In the linkage between a trigger and a boxing figure's arm, a coil spring must give when the fist is blocked, and this piece, 800 a year, passes the pull on to a lever. From the centre of the lever's 4.96 mm pin, the spring's middle is at 38 mm and a 4.96 mm guide pin at 72 mm, both on the line of pull and towards the trigger. The spring is 14.7 mm outside and 11.3 mm inside, held at 24 mm with 65 N and pressed to 17 mm with 110 N as the guide pin moves up to 7 mm away from the lever; a matching strip, which carries that pin, slides 0.2 mm beside this one.

The strip is pulled, and must hold a spring and guide a pin. I cut it on the laser from 2 mm mild steel, 93 mm long and 22 mm wide.

The spring lies in a window 24 mm long and 15.2 mm wide. A nose at each end, 10 mm wide and 2.5 mm long, reaches into the coil and keeps it from jumping out. The 3.4 mm of steel on each side of the window carries 110 N at 8 MPa.

The guide pin runs in a slot 5.3 mm wide, with 7 mm of travel away from the lever and 1 mm the other way, so the spring and not the slot's end sets the rest position. The lever's eye is reamed to 5 mm in a jig, because play there is lost at the fist.

The model, in build123d:

```python
"""Link end."""

import math
from build123d import *

def sin(degrees):
    return math.sin(math.radians(degrees))


def cos(degrees):
    return math.cos(math.radians(degrees))


def polar(radius, degrees, centre=(0, 0)):
    return centre[0] + radius * cos(degrees), centre[1] + radius * sin(degrees)


def bearing(point, centre=(0, 0)):
    return math.degrees(math.atan2(point[1] - centre[1], point[0] - centre[0]))


FLAT_T = 2
LINK_EYE_D = 5
LINK_SPRING = dict(wire=1.7, outer=14.7, active_coils=6, free_length=34, fitted_length=24)
LINK_WIDE = 22
LINK_WINDOW = -38
LINK_GUIDE = -72
LINK_GIVE = (-7, 1)
LINK_SLOT = 5.3
LINK_NOSE = (2.5, 10)


def aimed(origin, way):
    """A place whose z axis points that way."""
    return Plane(origin, z_dir=way).location


def bore(at, along, d, depth, point=True):
    """A drilled hole, with the drill's point beyond its depth."""
    with BuildPart() as hole:
        with BuildSketch(Plane.XZ):
            Polygon((0, 0), (d / 2, 0), (d / 2, depth), (0, depth + 0.3 * d * point), align=None)
        revolve(axis=Axis.Z)
    return hole.part.moved(aimed(at, along))


def hole(at, along, d, depth, **how):
    """One entry of a piece's list of holes. how: tap and tap_depth, ream, countersink."""
    return dict(at=[*at], along=[*along], d=d, depth=depth, **how)


def drilled(holes):
    """The room that these holes take; threads are plain, at their major diameter."""
    rooms = []
    for h in holes:
        rooms.append(bore(h["at"], h["along"], h.get("ream", h["d"]), h["depth"]))
        if "tap" in h:
            rooms.append(bore(h["at"], h["along"], h["tap"], h["tap_depth"], point=False))
        if "countersink" in h:
            rooms.append(Solid.make_cone(h["countersink"] / 2, 0, h["countersink"] / 2, Plane(h["at"], z_dir=h["along"])))
    return rooms


def reamed(at, along, d, depth):
    return hole(at, along, round(d - 0.2, 1), depth, ream=d)


def rounded_outline(corners):
    """A face through corners (x, y, radius)."""
    with BuildSketch() as outline:
        Polygon(*[c[:2] for c in corners[:: 1 if signed_area(corners) > 0 else -1]], align=None)
        for x, y, radius in corners:
            if radius:
                fillet(outline.vertices().sort_by_distance((x, y, 0))[0], radius)
    return outline.sketch


def signed_area(corners):
    return sum(a[0] * b[1] - a[1] * b[0] for a, b in zip(corners, [*corners[1:], corners[0]])) / 2


def arm_outline(a, ra, b, rb):
    """Two round ends joined by their tangents."""
    way, spread = bearing(b, a), math.degrees(math.acos((ra - rb) / math.dist(a, b)))
    with BuildSketch() as outline:
        with BuildLine():
            ThreePointArc(polar(ra, way + spread, a), polar(ra, way + 180, a), polar(ra, way - spread, a))
            Line(polar(ra, way - spread, a), polar(rb, way - spread, b))
            ThreePointArc(polar(rb, way - spread, b), polar(rb, way, b), polar(rb, way + spread, b))
            Line(polar(rb, way + spread, b), polar(ra, way + spread, a))
        make_face()
    return outline.sketch


def oblong(xs, ys, radius=0):
    """Corners of the rectangle between these limits."""
    return [(xs[0], ys[0], radius), (xs[1], ys[0], radius), (xs[1], ys[1], radius), (xs[0], ys[1], radius)]


def slot(a, b, width):
    """A straight slot between two centres."""
    return arm_outline(a, width / 2, b, width / 2)


DOWN = (0, 0, -1)


def plate_holes(thickness, *holes):
    """Reamed holes (centre, diameter) through a flat piece."""
    return [reamed((*centre, thickness), DOWN, d, thickness + 2) for centre, d in holes]


LINK_END_HOLES = plate_holes(FLAT_T, ((0, 0), LINK_EYE_D))


def spring_window(spring, centre):
    """A nose at each end keeps the spring in it."""
    with BuildSketch() as window:
        with Locations(centre):
            Rectangle(spring["fitted_length"], spring["outer"] + 0.5)
        with Locations(*[(centre[0] + end * spring["fitted_length"] / 2, centre[1]) for end in (-1, 1)]):
            RectangleRounded(2 * LINK_NOSE[0], LINK_NOSE[1], 1, mode=Mode.SUBTRACT)
    return window.sketch


with BuildPart() as end:
    with BuildSketch():
        add(rounded_outline(oblong((LINK_GUIDE + LINK_GIVE[0] - 7, 7), (-LINK_WIDE / 2, LINK_WIDE / 2), 3)))
        add(spring_window(LINK_SPRING, (LINK_WINDOW, 0)), mode=Mode.SUBTRACT)
        add(slot(*[(LINK_GUIDE + give, 0) for give in LINK_GIVE], LINK_SLOT), mode=Mode.SUBTRACT)
    extrude(amount=FLAT_T)
    add(drilled(LINK_END_HOLES), mode=Mode.SUBTRACT)

result = end.part
```
